This is a folding blade for the upper rotor of a coaxial pair on a spraying drone. Seen from above, the rotor turns clockwise.

The blade swings on a 16 mm post, 42 mm from the shaft, about 100° each way. Friction washers 32 mm across lie above and below it, with 14 mm between them for the blade's root. A wave washer on top presses them together and takes up the root's tolerance. A hub boss, 49 mm across, stands on the shaft's axis. The tip may reach 686 mm from the shaft; the next rotor is close.

Each rotor has two blades. Hover is at about 1,430 rpm. At full thrust, about 1,920 rpm, one blade lifts about 100 N. It must not flutter at any speed in that range. Pesticides, sun, 0 to 40 °C. We need 80,000 a year.

Stiffness governs here, because a soft blade twists and flutters. PPS-GF40 is stiff, takes up almost no water and stands the chemicals. It moulds the twisted shape directly, gated at the root.

The tip lies 644 mm from the pivot. The chord grows to 84 mm at 190 mm out and falls to 28 at the tip. The blade angle falls from 19° to 6.5°, since the outer part moves faster. The section's thickest part lies well forward, which brings its mass forward against flutter. Flutter is estimated above 2,600 rpm, still to be tested.

A blade weighs about 0.23 kg, centred 316 mm from the shaft. At 1,920 rpm it pulls 3 kN, or 23 MPa on the 133 mm² of the neck. It rises 3° outward, so that this pull offsets part of the lift's bending.

The root has a 17 mm radius, which just clears the hub boss. It is 14 mm thick, hollowed from both faces to a 5 mm web to avoid sinks.

A sharp corner between blade and root, right at the neck, can treble the 23 MPa there to about 70, and glass-filled PPS is brittle: the blade could crack and fly off. So the blade swells into the root round a 3 mm radius on both faces, where the step is about 4 mm high. That leaves about 1.5 times the 23 MPa, or 35. The swelling fades out at the trailing edge, which has to pass the hub boss when the blade folds. The floors of the root's pockets are rounded to 0.8 mm, at their walls and round the pivot's boss.

The model, in CadQuery:

```python
"""Upper blade CW. The origin is on the pivot's axis, 42 mm from the shaft, at half the root's thickness; X points to the tip and Z up."""

import math
import cadquery as cq

SIDES = (-1, 1)
MOULD_DRAFT = 1
BLADE_PIVOT = 42
POST_D = 16
ROOT_R = 17
ROOT_END = 20
ROOT_T = 14
ROOT_WEB = 5
RIB_ROOT_R = 0.8  # inside corners of the root's pockets
NECK_X = 22.7  # from here inward the blade swells toward the root
NECK_R = 3  # round this radius, as a sharp corner could crack
ROTOR_D = 1372
CONING = 3
EDGE_LAND = 1
CAMBER = 0.035
BLADE_ROWS = [(18, 34, 6.1, 0), (50, 44, 6.1, 4), (90, 62, 6.1, 15), (135, 79, 6.2, 19), (190, 84, 6.2, 17), (280, 75, 6.1, 13), (400, 61, 5.9, 10), (520, 48, 4.8, 8), (605, 38, 3.4, 7), (ROTOR_D / 2 - BLADE_PIVOT, 28, 2.4, 6.5)]


def tan(angle):
    return math.tan(math.radians(angle))


def root_outline(inset=0):
    """The root's outline, moved inward all round by the inset."""
    return (
        cq.Sketch()
        .push([((ROOT_END - ROOT_R) / 2, 0)])
        .rect(ROOT_END + ROOT_R - 2 * inset, 2 * (ROOT_R - inset))
        .reset()
        .vertices("<X")
        .fillet(ROOT_R - 1 - inset)
        .reset()
        .vertices(">X")
        .fillet(4 - inset)
        .reset()
    )


def pin(d, length, draft):
    """A round boss or core pin, d across at its start, pointing down from the origin."""
    cone = cq.Solid.makeCone(d / 2, d / 2 - length * tan(draft), length, cq.Vector(0, 0, 0), cq.Vector(0, 0, -1))
    return cq.Workplane(obj=cone)


def aerofoil(x, chord, thick, angle, swell=0):
    """A cambered section with a narrow land at each edge, and its mass well forward against flutter; the leading edge is at +Y here, and at -Y once the blade is mirrored. The swell thickens both faces, but fades out at the trailing edge, which must pass the hub boss."""
    rise, camber = (x - BLADE_ROWS[0][0]) * tan(CONING), CAMBER * chord * min(angle / 6, 1)

    def spot(f, side):
        half = EDGE_LAND / 2 + (thick - EDGE_LAND) * 2.04 * f**0.6 * (1 - f) ** 2 + swell * (1 - f**6)
        y = (0.42 - f) * chord * math.cos(math.radians(angle))
        return cq.Vector(x, y, rise + y * tan(angle) + camber * (4 * f * (1 - f) - 0.6) + side * half)

    stations = (0, 0.06, 0.18, 0.38, 0.6, 0.8, 1)
    skins = [cq.Edge.makeSpline([spot(f, s) for f in stations], parameters=list(stations)) for s in SIDES]
    return cq.Wire.assembleEdges([skins[0], cq.Edge.makeLine(spot(1, -1), spot(1, 1)), skins[1], cq.Edge.makeLine(spot(0, 1), spot(0, -1))])


def neck():
    """Sections from inside the root's end wall outward, which round the corner between root and blade."""
    start, chord, thick, angle = BLADE_ROWS[0]
    turns = [math.radians(a) for a in range(15, 91, 15)]
    curve = [(NECK_X - NECK_R * math.cos(a), NECK_R * (1 - math.sin(a))) for a in turns]
    return [aerofoil(x, chord + 0.3 * (x - start), thick, angle, swell) for x, swell in [(start, curve[0][1]), *curve]]


def blade():
    foot, *curve = neck()
    wing = (
        cq.Workplane(obj=cq.Solid.makeLoft([foot, curve[0]]))
        .union(cq.Workplane(obj=cq.Solid.makeLoft(curve)))
        .union(cq.Workplane(obj=cq.Solid.makeLoft([curve[-1]] + [aerofoil(*row) for row in BLADE_ROWS[1:]])))
    )
    root = cq.Workplane("XY").placeSketch(root_outline()).extrude(ROOT_T / 2, both=True, taper=MOULD_DRAFT)
    wing = wing.union(root)

    pocket = (  # it runs round the pivot's boss
        cq.Workplane("XY", origin=(0, 0, -ROOT_T / 2))
        .placeSketch(root_outline(2.8))
        .extrude((ROOT_T - ROOT_WEB) / 2, taper=MOULD_DRAFT)
        .cut(pin(POST_D + 8, ROOT_T, MOULD_DRAFT))
        .faces(">Z")
        .edges()
        .fillet(RIB_ROOT_R)
    )
    bore = pin(POST_D + 0.2, ROOT_T, -0.6)
    for core in (pocket, bore):
        wing = wing.cut(core).cut(core.mirror("XY"))
    return wing


result = blade().mirror("XZ")
```
